The round base of a 35 kg robot is built on this part.

Datum: base centre, y rearward, angles from front, mm.
- Castors, M8: (±134,±159); 86 N each, touching the floor up to y ±181.
- Posts, M6: (±100,−140/−52/85).
- Arm pivots (±147,−92): M5 at ±10/±10; 3 mm dowels at y −102/−85.
- M4 threads: (±135/±159,83), (±60,−96/186), (±97,45), (±64,−187/−143), (±12,−210); radius 238 at ±20°/±68°/±112°/±160°; radius 215 at ±53.5°/±125°/180°.
- Floor sensors: radius 238, ±27°/±153°; lens 26×8, M3 threads 37 apart.
- Switches, M2: (±29.25/±38.75,−232.6).
- Grommets: 14 at (±30,−162), (22,210); 25 at (0,−122).
- Arms' rubber stops, ⌀20, glued underneath: (±147,73).
- Screwdriver access: (±27,−192/−138).
- Passing through: battery 160×250 at (0,45); tyres 46×125 at (±200,0); axle clamps 42×52 with leads at (±147,0); springs ⌀24 at (±147,44).
- Room: radius 262, but 257 at ±171°, where the charge leads rise past the edge. Mopped floors. 1,000 yearly.

One flat plate sets all the positions at once, so nothing needs aligning at assembly. It is laser cut from 4.76 mm mild steel and zinc-plated against mop water. The threads, dowel holes and castor-nut holes are drilled in a jig.

The openings decide the thickness. On the wheel axis only four strips remain: 22 mm beside the battery and 23 mm outside the wheel, on each side. With two castors at 86 N each, 181 mm away, the moment is 31 N m. On 90 mm of 4.76 mm plate that is about 92 MPa, well under the steel's 235 MPa.

The thickness also gives an M4 screw almost seven turns of thread, so most neighbours need no nuts. The radius of 252 mm leaves 13 mm of metal outside the outermost screws' centres. Inside corners of the openings are rounded to 3 mm.

The part in CadQuery (millimetres):

```python
"""Chassis plate. The origin is on the floor under the base centre; the plate's underside is at z = 70."""

import math
import cadquery as cq

PLATE = 4.76
CLEAR = {2: 2.4, 3: 3.4, 4: 4.5, 5: 5.5, 6: 6.6, 8: 9}  # clearance holes
CLINCH = {3: 4.2, 4: 5.4, 5: 6.4, 8: 10.5}  # holes for self-clinching nuts and standoffs
DOWEL_HOLE = 3.1
BAND_POST_R = 238
BAND_POST_ANGLES = (-68, -20, 20, 68)
CHASSIS_Z, CHASSIS_R = 70, 252
CHASSIS_TOP = CHASSIS_Z + PLATE
POST_X = 100
POST_YS = (-140, -52, 85)
RIM_SCREW_R = 215
RIM_SCREW_ANGLES = (-125, -53.5, 53.5, 125, 180)
LIDAR_Y = -165
WHEEL_D, WHEEL_W, WHEEL_X = 125, 46, 200
ARM_X = 147
PIVOT_Y = -92
BLOCK_SCREW = 10
BLOCK_DOWEL_YS = (-10, 7)  # unlike, so that the block fits only with its bevel to the rear
SADDLE = (30, 52)
SPRING_RISER_Y, SPRING_FOOT_Y, SPRING_SCREW_X = 62, 83, 12
CASTOR_R = 208
CASTOR_ANGLE = 40
BATTERY = (160, 250, 98)
BATTERY_Y = 45
BATTERY_LEAD_Y, BATTERY_LEAD_HOLE = -122, 25
TRAY_SCREW, STRAP_SCREW_X = (60, 141), 97
LIDAR_SCREW, LIDAR_FOOT_SCREW = 27, (64, 22)
BUMPER_SPRING_X = 12
BUMPER_FOOT_Y = -210
SWITCH_X = 34
SWITCH_Y = -232.6
SWITCH_PITCH = 9.5
DROP_R, DROP_ANGLE, DROP_PITCH = 238, 27, 37  # one looks straight down ahead of each front castor, and one behind each rear castor
GROMMETS, GROMMET_HOLE = [(-30, -162), (30, -162), (22, 210)], 14


def sin(degrees):
    return math.sin(math.radians(degrees))


def cos(degrees):
    return math.cos(math.radians(degrees))


def bearing(radius, angle):
    """The point in plan at that angle from straight ahead."""
    return radius * sin(angle), -radius * cos(angle)


def four(x, y, about=(0, 0)):
    """The corners of a rectangle of holes."""
    return [(about[0] + i * x, about[1] + j * y) for i in (-1, 1) for j in (-1, 1)]


SIDES = (-1, 1)
CASTORS = four(*bearing(CASTOR_R, 180 - CASTOR_ANGLE))
POSTS = [(side * POST_X, y) for side in SIDES for y in POST_YS]


def band_posts(side):
    """Where a band half is screwed under the chassis plate."""
    return [(x, -side * y) for x, y in (bearing(BAND_POST_R, angle) for angle in BAND_POST_ANGLES)]


RIM_SCREWS = [bearing(RIM_SCREW_R, angle) for angle in RIM_SCREW_ANGLES]


def drop_ears(angle):
    """The two screws of the drop sensor at that bearing."""
    x, y = bearing(DROP_R, angle)
    return [(x + k * DROP_PITCH / 2 * cos(angle), y + k * DROP_PITCH / 2 * sin(angle)) for k in SIDES]


BLOCK_SCREWS = [spot for side in SIDES for spot in four(BLOCK_SCREW, BLOCK_SCREW, (side * ARM_X, PIVOT_Y))]
BLOCK_DOWELS = [(side * ARM_X, PIVOT_Y + y) for side in SIDES for y in BLOCK_DOWEL_YS]
SPRING_FOOT_SCREWS = [(side * ARM_X + x, SPRING_FOOT_Y) for side in SIDES for x in (-SPRING_SCREW_X, SPRING_SCREW_X)]
TRAY_SCREWS = four(*TRAY_SCREW, (0, BATTERY_Y))
STRAP_SCREWS = [(side * STRAP_SCREW_X, BATTERY_Y) for side in SIDES]
LIDAR_FOOT_SCREWS = four(*LIDAR_FOOT_SCREW, (0, LIDAR_Y))
BUMPER_FOOT_SCREWS = [(side * BUMPER_SPRING_X, BUMPER_FOOT_Y) for side in SIDES]
SWITCH_SCREWS = [(side * SWITCH_X + k * SWITCH_PITCH / 2, SWITCH_Y) for side in SIDES for k in SIDES]
DROP_SENSORS = [side * angle for side in SIDES for angle in (DROP_ANGLE, 180 - DROP_ANGLE)]
DROP_SCREWS = [ear for angle in DROP_SENSORS for ear in drop_ears(angle)]
LIDAR_SCREWS, DRIVER_WAY = four(LIDAR_SCREW, LIDAR_SCREW, (0, LIDAR_Y)), 7  # a screwdriver reaches them through the plate
CHASSIS_TAPS = {4: SPRING_FOOT_SCREWS + TRAY_SCREWS + STRAP_SCREWS + LIDAR_FOOT_SCREWS + BUMPER_FOOT_SCREWS + band_posts(-1) + band_posts(1) + RIM_SCREWS, 3: DROP_SCREWS, 2: SWITCH_SCREWS}

underside = cq.Workplane("XY", origin=(0, 0, CHASSIS_Z))
top = cq.Workplane("XY", origin=(0, 0, CHASSIS_TOP))

battery_opening = (
    cq.Workplane("XY", origin=(0, BATTERY_Y, CHASSIS_Z))
    .rect(BATTERY[0] + 4, BATTERY[1] + 4)
    .extrude(PLATE)
    .edges("|Z")
    .fillet(3)
)

# wheel, axle clamp with its cable, and spring
wheel_opening = (
    cq.Workplane("XY", origin=(0, 0, CHASSIS_Z))
    .moveTo(WHEEL_X, 0)
    .rect(WHEEL_W + 12, WHEEL_D + 15)
    .extrude(PLATE)
    .moveTo(ARM_X, 0)
    .rect(86, SADDLE[1] + 10)
    .extrude(PLATE)
    .moveTo(ARM_X + 11, SPRING_RISER_Y / 2)
    .rect(58, SPRING_RISER_Y)
    .extrude(PLATE)
    .edges("|Z")
    .fillet(3)
)

plate = (
    underside.circle(CHASSIS_R)
    .extrude(PLATE)
    .cut(battery_opening)
    .cut(wheel_opening)
    .cut(wheel_opening.mirror("YZ"))
)

for angle in DROP_SENSORS:
    plate = plate.copyWorkplane(top).pushPoints([bearing(DROP_R, angle)]).slot2D(27, 9, angle).cutBlind(-PLATE)

for d, spots in [(CLINCH[8], CASTORS), (CLEAR[6], POSTS), (CLEAR[5], BLOCK_SCREWS), (DOWEL_HOLE, BLOCK_DOWELS), (GROMMET_HOLE, GROMMETS), (BATTERY_LEAD_HOLE, [(0, BATTERY_LEAD_Y)]),
                 (DRIVER_WAY, LIDAR_SCREWS), *CHASSIS_TAPS.items()]:
    plate = plate.copyWorkplane(top).pushPoints(spots).hole(d)

result = plate
```
